- Carries an air cylinder's thrust from the piston to the customer's load.
- Datum: the face that bears on the piston's web, which has an 11 mm hole.
- Piston: 18 mm bore for 13 mm, then opening to 20.4. A 15 x 1.5 O-ring seals in the bore. An M10 screw reaches 14.5 mm into the rod.
- Runs in a 20 mm lined bush and a nitrile seal. With the rod in, the wiper ends at 135.5 mm.
- Load end: M16 x 1.5, 32 mm long including its runout, tip at 177 mm. It needs a shoulder, and a spanner hold that never enters the wiper.
- 1,963 N along the axis; 49 N across the tip, 133.5 mm from the bush when out.
- 20,000 a year.

The seal needs a hard, smooth surface, so the rod is C45, turned from bar, ground to 19.93 mm and hard chromed to its 20 f7 fit.

Stress is low. The weakest section under thrust is the O-ring groove, 15.6 mm across round the M10 hole: 1,963 / 113 = 17 MPa. The side load bends the rod at the bush with 6.5 N m, about 8 MPa.

The piston end steps down to a 17.94 mm pilot, which centres in the bore. A 20 degree cone leads up to full diameter and eases the rod through its seal. The tapped hole is 19 mm deep, so the screw can't bottom.

At the other end, the shoulder lies at 145 mm. Two flats, 17 mm apart and 8 mm long, sit just behind it, from 137 mm, clear of the wiper. At 17 mm they are wider than the M16 thread. A 3 mm relief lets the thread finish cleanly.

The model, in build123d:

```python
"""Piston rod."""

import math
from build123d import *

STROKE, STROKE_SPARE = 75, 0.5  # sold as 75 +1/0
BREAK = 0.3
LEAD_IN = 20  # degrees, where a small seal or the bush is pushed past an edge
DRILL_POINT = 140
SQUEEZE = 0.2  # of an O-ring's cord
GROOVE_WIDTH = 1.4  # times the cord
CAP_T = 27.5
SPIGOT_L = 5
PAD_H = 0.5
PISTON_L = 26.5
SPEAR_L = 21
SCREW_WELL_DEPTH = 29
WEB_T = 7
ROD = 20
ROD_D = ROD - 0.07
ROD_OUT = 57  # tip to front cap, rod in
ROD_M = 16
ROD_THREAD_L = 32
ROD_RELIEF_D, ROD_RELIEF_L, ROD_CHAMFER = 13.8, 3, 1.2
FLATS, FLATS_L = 17, 8
PILOT_BORE = 18
PILOT_PLAY = 0.06
PILOT_L = 14
PILOT_RING, PILOT_RING_Z = (15, 1.5), 7
SCREW_M = 10
SCREW_PITCH = 1.5
ROD_TAP_DEPTH, ROD_DRILL_DEPTH = 19, 24


def tan(degrees):
    return math.tan(math.radians(degrees))


def drill_point(d):
    return d / 2 / tan(DRILL_POINT / 2)


def groove(ring, bore):
    """Root diameter and width of the groove for an O-ring that seals in this bore."""
    return bore - 2 * ring[1] * (1 - SQUEEZE), ring[1] * GROOVE_WIDTH


STOP_Z = SPIGOT_L + PAD_H
TRAVEL = STROKE + STROKE_SPARE
BARREL_L = TRAVEL + PISTON_L + 2 * STOP_Z
WEB_Z = SCREW_WELL_DEPTH - SPEAR_L
ROD_SEAT_Z = WEB_Z + WEB_T
PILOT_D = PILOT_BORE - PILOT_PLAY
PILOT_CONE_L = (ROD_D - PILOT_D) / 2 / tan(LEAD_IN)
ROD_L = BARREL_L + CAP_T + ROD_OUT - STOP_Z - ROD_SEAT_Z
SHOULDER_Z = ROD_L - ROD_THREAD_L


def half_section(points):
    """The outline (diameter, z) of a round piece or bore, on one side of the z axis."""
    with BuildSketch(Plane.XZ) as outline:
        with BuildLine():
            Polyline(*[(d / 2, z) for d, z in points], close=True)
        make_face()
    return outline.sketch


def ring_section(inner, outer, z, width):
    return half_section([(inner, z), (outer, z), (outer, z + width), (inner, z + width)])


def rims(shape, d, z):
    """The round edges of diameter d at height z."""
    return shape.edges().filter_by(GeomType.CIRCLE).filter_by(lambda e: abs(2 * e.radius - d) < 1e-3 and abs(e.arc_center.Z - z) < 1e-3)


root, width = groove(PILOT_RING, PILOT_BORE)
core = SCREW_M - SCREW_PITCH
with BuildPart() as rod:
    revolve(half_section([
        (0, 0), (PILOT_D, 0), (PILOT_D, PILOT_L), (ROD_D, PILOT_L + PILOT_CONE_L), (ROD_D, SHOULDER_Z),
        (ROD_RELIEF_D, SHOULDER_Z), (ROD_RELIEF_D, SHOULDER_Z + ROD_RELIEF_L), (ROD_M, SHOULDER_Z + ROD_RELIEF_L),
        (ROD_M, ROD_L), (0, ROD_L)]), Axis.Z)
    chamfer(rims(rod, ROD_M, ROD_L), ROD_CHAMFER)
    chamfer(rims(rod, PILOT_D, 0) + rims(rod, ROD_D, SHOULDER_Z), 2 * BREAK)
    revolve(ring_section(root, ROD, PILOT_RING_Z - width / 2, width), Axis.Z, mode=Mode.SUBTRACT)
    revolve(half_section([
        (0, 0), (SCREW_M + 2 * BREAK, 0), (SCREW_M, BREAK), (SCREW_M, ROD_TAP_DEPTH), (core, ROD_TAP_DEPTH), (core, ROD_DRILL_DEPTH),
        (0, ROD_DRILL_DEPTH + drill_point(core))]), Axis.Z, mode=Mode.SUBTRACT)
    with BuildSketch(Plane.XY.offset(SHOULDER_Z)):
        with GridLocations(0, FLATS + ROD, 1, 2):
            Rectangle(ROD, ROD)
    extrude(amount=-FLATS_L, mode=Mode.SUBTRACT)

result = rod.part
```
